- Seals and anchors the flat lead where it leaves a servo case.
- Datum: lead axis at the case's outer end face; x outward, z up, mm.
- Lead: three 1.4 wires joined side by side, 4.2 wide. Users pull and bend it.
- Case wall: x -2.7 to 0, with a notch 6 wide from z -1.6 to 1.6, open below.
- A cover closes the notch at z -1.6. Below that joint the case has a spigot 2 deep, R9.17 about x -10.3, also cut away over the notch's width. A seal cord runs round the spigot and needs backing at the gap.
- Exposure: splashes, dust, some grease.
- Supply 3,000 a year.

One piece of nitrile rubber does three jobs. The neck is moulded 6.4 x 3.6 mm for a 6 x 3.2 mm notch, so closing the cover presses it onto the lead. Its underside lies flush with the joint and leaves the seal cord's path clear.

A tongue 2 mm deep fills the gap in the spigot and follows its R9.17 outline, which backs the cord. Inside the wall, a collar 7.6 mm wide and 1 mm thick is wider than the notch and takes the lead's pull.

Outside, a nose 4 mm long tapers from 7 to 6.2 mm and eases the bend; it ends in a small bead. The channel follows the three wires. The mould splits on the lead's axis, and a side core forms the channel.

The part in CadQuery (millimetres):

```python
"""Grommet."""

import cadquery as cq

CASE_L = 40.2
ROOM_X, ROOM_R = 9.8, 9.2
LIP_R = ROOM_R - 0.03
LIP_H = 2
BAY_TO = 17.4
NECK_W, GROMMET_H, NOSE_L, NOSE_W, NOSE_TIP_W = 6, 3.2, 4, 7, 6.2
BEAD_L, BEAD_H = 1, 0.25
COLLAR_W, COLLAR_T, NECK_SQUEEZE, NECK_CHAMFER, CHANNEL_WAIST = 7.6, 1, 0.4, 0.5, 0.6
WIRE_D = 1.4


def level(z):
    return cq.Workplane("XY").workplane(offset=z)


def rounded_rect(width, height, radius):
    return cq.Sketch().rect(width, height).vertices().fillet(radius).reset()


def grommet_body():
    """Collar, neck and nose along x, as moulded; the origin is where the lead crosses the case's end face."""
    collar, neck_w, neck_h = BAY_TO - CASE_L / 2, NECK_W + NECK_SQUEEZE, GROMMET_H + NECK_SQUEEZE
    bead = (
        cq.Workplane("YZ")
        .workplane(offset=NOSE_L)
        .placeSketch(rounded_rect(NOSE_TIP_W + 2 * BEAD_H, GROMMET_H + 2 * BEAD_H, 1.2 + BEAD_H))
        .extrude(-BEAD_L)
        .faces(">X")
        .edges()
        .fillet(BEAD_L / 3)
    )
    nose = (
        cq.Workplane("YZ")
        .placeSketch(
            rounded_rect(NOSE_W, GROMMET_H, 0.6),
            rounded_rect(NOSE_TIP_W, GROMMET_H, 1.2).moved(cq.Location((0, 0, NOSE_L - BEAD_L))),
        )
        .loft()
    )
    # notch and bottom cover squeeze the neck onto the lead, its underside flush with the joint; the collar takes the lead's pull
    neck = (
        cq.Workplane("YZ")
        .center(0, NECK_SQUEEZE / 2)
        .rect(neck_w, neck_h)
        .extrude(collar)
        .faces(">Z")
        .edges("|X")
        .chamfer(NECK_CHAMFER)
    )
    flange = (
        cq.Workplane("YZ")
        .workplane(offset=collar)
        .center(0, NECK_SQUEEZE / 2)
        .rect(COLLAR_W, neck_h)
        .extrude(-COLLAR_T)
    )
    # the tongue fills the gap in the spigot and backs the case seal there
    spigot = level(-GROMMET_H / 2).center(ROOM_X - CASE_L / 2, 0).circle(LIP_R).extrude(-LIP_H)
    tongue = (
        level(-GROMMET_H / 2)
        .center(collar / 2, 0)
        .rect(-collar, neck_w)
        .extrude(-LIP_H)
        .intersect(spigot)
    )
    return nose.union(bead).union(neck).union(flange).union(tongue)


def lead_channel(length):
    """The section of the flat lead: three wires, joined side by side."""
    section = (
        cq.Sketch()
        .rect(2 * WIRE_D, CHANNEL_WAIST)
        .push([(-WIRE_D, 0), (0, 0), (WIRE_D, 0)])
        .circle(WIRE_D / 2)
        .reset()
        .clean()
    )
    return cq.Workplane("YZ").placeSketch(section).extrude(length, both=True)


result = grommet_body().cut(lead_channel(2 * NOSE_L))
```
